The star wheel at the end of a walking toy's gear train would race if nothing held it back; this part is struck by its points, rocks up to 7° each way, and so sets the pace. With the part's own axis as origin, the wheel's axis lies at x -8.5 mm; it is 0.6 mm thick and has 12 points, 11.9 mm across the rounded tips and 9.9 mm across the roots. The part sits without slipping on a knurled 2.2 mm shaft seat, 1.5 mm long. A 2 mm rod passes at x -0.8, y -10.2, and a frame strip lies 8.6 mm from the axis, 15° from +x toward +y. Blows reach 0.4 N, it must start from any position, oil is given once, and 100,000 are made a year.

Inertia does the braking, so the part should be heavy and wide within its room. It is 1.5 mm DC01, as thick as the seat is long, 16 mm wide and 5.4 mm deep behind the axis. That clears rod and frame strip, also when it rocks.

Two horns face the star wheel. They stand 75° apart round its axis, which is 2.5 tooth pitches, so one is struck while the other lies in a gap.

At rest in the middle, each horn's nose dips 0.3 mm inside the circle of the tips. A point meets the nose there with its sloping flank, and pushes along a line that passes 3.5 mm or more from the pallet's axis, so it turns the pallet instead of jamming on it, and the train can start.

The noses have a 0.4 mm radius and slide on the points. The bore is 2.12 mm, a press fit on the knurl. Pierced and blanked, it is then tumbled smooth, zinc plated and oiled.

The part in build123d (millimetres):

```python
"""Pallet. The star wheel, which lies toward -x, throws its two horns out in turn; its inertia sets the pace."""

from math import radians, sin, tan
from build123d import *

PRESS = 0.08  # interference of a driven fit, on the crests of a knurl
PALLET_SPAN = 8.5
STAR_TEETH = 12
PALLET_T, PALLET_W, PALLET_BACK, PALLET_THROAT, PALLET_CORNER = 1.5, 16, 5.4, 2.3, 0.8
HORN_TEETH, HORN_REACH, HORN_R, HORN_ANGLE, HORN_BASE = 2.5, 6, 0.4, 44, 2.6  # a tooth pushes each horn 39 degrees or more off the pallet's pivot, so it starts by itself
PALLET_SEAT_D = 2.2

bearing = HORN_TEETH * 180 / STAR_TEETH
point = Vector(-PALLET_SPAN, 0) + Vector(HORN_REACH - HORN_R / sin(radians(HORN_ANGLE / 2)), 0).rotate(Axis.Z, bearing)
inner, outer = ((-HORN_BASE, point.Y + (-HORN_BASE - point.X) * tan(radians(bearing + s * HORN_ANGLE / 2))) for s in (-1, 1))
with BuildPart() as pallet:
    with BuildSketch():
        with BuildLine():
            FilletPolyline((-PALLET_THROAT, 0), inner, point, outer, (0, PALLET_W / 2), (PALLET_BACK, PALLET_W / 2), (PALLET_BACK, 0),
                           radius=(HORN_R, HORN_R, PALLET_CORNER, PALLET_CORNER, PALLET_CORNER))
            mirror(about=Plane.XZ)
        make_face()
        Circle((PALLET_SEAT_D - PRESS) / 2, mode=Mode.SUBTRACT)
    extrude(amount=PALLET_T, dir=(0, 0, 1))

result = pallet.part
```
